This pinion carries a servo motor's torque down to the large gear that turns a robot about its vertical axis. Distances run along the shaft from the motor's flange face.

- Motor shaft: Ø35, ending at 79 mm, with a key 10 mm wide from 12 to 47 mm and an M8 thread in its end.
- Lip seal for Ø60 at 152 to 160 mm.
- Needle bearing without inner ring, Ø60 under its rollers, at 161 to 189 mm.
- Mating gear: module 2.5, 105 teeth, 20° pressure angle, at 209 to 229 mm, centre distance 157.5 mm.
- Peak torque 69 N m, speed to 3,000 rpm, both directions.
- The motor must lift out with the pinion on it, through the seal and the bearing.
- Runs in grease below the seal.
- Yearly need: 400.

The centre distance and the mating gear leave 21 teeth. Their tips are Ø57.5, so the toothed end passes the Ø60 bearing and seal when the motor is lifted. On the way back in, the teeth leave 1.25 mm of side play in the bearing, and the seal's free lip stands about 0.7 mm inside the journal's surface. The journal's lower edge can thus meet the lip 1.95 mm deep, and a plain 0.8 mm chamfer would catch it. So the journal ends in a polished taper, 3 mm on the radius and 7 mm long. The polishing also rounds its edges, which the model leaves sharp.

The mesh is about 220 mm from the motor's flange, too far to hang on the motor shaft alone. The body is therefore a Ø60 journal, and the needles run directly on it. It keeps its full diameter to 189 mm, where the bearing ends, and its taper lies below, down to 196 mm. That calls for a hard surface, as the teeth do: 16MnCr5, turned, hobbed, case-hardened and ground in its seats. At 69 N m the tooth force is 69 / 0.02625 = 2.6 kN.

A Ø45 neck lies below the tooth root, so that the hob can run out. It is only 14 mm long, so the hob must be a small one: at full depth, one of Ø50 can go 0.6 mm past the teeth before it meets the journal's taper, but one of Ø70 would cut into the taper 2 mm before the teeth end. The Ø35 bore is blind. Its keyway is cut stroke by stroke into a Ø14 cross hole, which goes right through for balance. A Ø15 well from the toothed end admits an M8 screw that draws the pinion onto the shaft.

CAD program (CadQuery, mm):

```python
"""J1 pinion. The motor's flange face is z = 0 and its shaft points to -z, so 190 mm from the flange is z = -190."""

import math
import cadquery as cq

LEAD = 0.8  # lead-in chamfer of seats and shaft ends
J1_MODULE, J1_TEETH = 2.5, 21
KEY = (10, 3)  # parallel key: width, proud of the shaft
BACKLASH = 0.08
PRESSURE = math.radians(20)
SHAFT, SHAFT_LENGTH = 35, 79
END_GRIP = 22  # under the screw in a motor shaft's end
J1_LEAD_IN = (3, 7)  # on the radius and along the journal, polished: it opens the seal's lip even when the pinion comes in 1.25 off centre

start, teeth_end, journal_end, mouth = -231, -210, -196, -8
neck, journal = 45 / 2, 60 / 2
well, screw = 15 / 2, 9 / 2
tip = -SHAFT_LENGTH
key_end = -15 - SHAFT


def polar(radius, angle):
    return radius * math.cos(angle), radius * math.sin(angle)


def flank(module, teeth, over=0.0):
    """Points of an involute flank from root to tip: radius, and angle from the tooth's middle in radians."""
    pitch = module * teeth / 2
    base, root, top = pitch * math.cos(PRESSURE), pitch - 1.25 * module, pitch + module + over

    def half(radius):
        a = math.acos(min(base / radius, 1))
        return (math.pi * module / 2 - BACKLASH) / (2 * pitch) + math.tan(PRESSURE) - PRESSURE - math.tan(a) + a

    return [(r, half(r)) for r in (root, base, (base + top) / 2, top)]


# turned blank with its bore
tip_r = J1_MODULE * (J1_TEETH + 2) / 2
bore = SHAFT / 2
rise, length = J1_LEAD_IN
outside = [
    (tip_r - LEAD, start), (tip_r, start + LEAD),
    (tip_r, teeth_end - LEAD), (tip_r - LEAD, teeth_end),
    (neck, teeth_end), (neck, journal_end),
    (journal - rise, journal_end), (journal, journal_end + length),
    (journal, mouth - LEAD), (journal - LEAD, mouth),
]
inside = [
    (bore + LEAD, mouth), (bore, mouth - LEAD), (bore, tip),
    (screw, tip), (screw, tip - END_GRIP),
    (well, tip - END_GRIP), (well, start + LEAD), (well + LEAD, start),
]
blank = cq.Workplane("XZ").polyline(outside + inside).close().revolve(360, (0, 0), (0, 1))

# hobbed teeth
side = flank(J1_MODULE, J1_TEETH, 0.2)
gaps = cq.Workplane("XY", origin=(0, 0, start)).circle(side[-1][0] + 1)
for k in range(J1_TEETH):
    middle = 2 * math.pi * k / J1_TEETH
    low = [polar(r, middle - a) for r, a in side]
    high = [polar(r, middle + a) for r, a in side]
    gaps = gaps.lineTo(*low[0]) if k else gaps.moveTo(*low[0])
    gaps = (
        gaps.lineTo(*low[1])
        .threePointArc(low[2], low[3])
        .lineTo(*high[3])
        .threePointArc(high[2], high[1])
        .lineTo(*high[0])
    )
gaps = gaps.close().extrude(teeth_end - start)

# keyway in the bore, on +x
keyway_top = bore + KEY[1] + 0.3
keyway = cq.Workplane("XY", origin=(0, 0, key_end)).box(
    keyway_top, KEY[0], mouth - key_end, centered=(False, True, False)
)

# The keyway of a blind bore is cut stroke by stroke into this hole, which goes right through for balance.
run_out = (
    cq.Workplane("YZ", origin=(0, 0, key_end - 3))
    .circle((KEY[0] + 4) / 2)
    .extrude(journal + 1, both=True)
)

result = blank.cut(gaps).cut(keyway).cut(run_out)
```
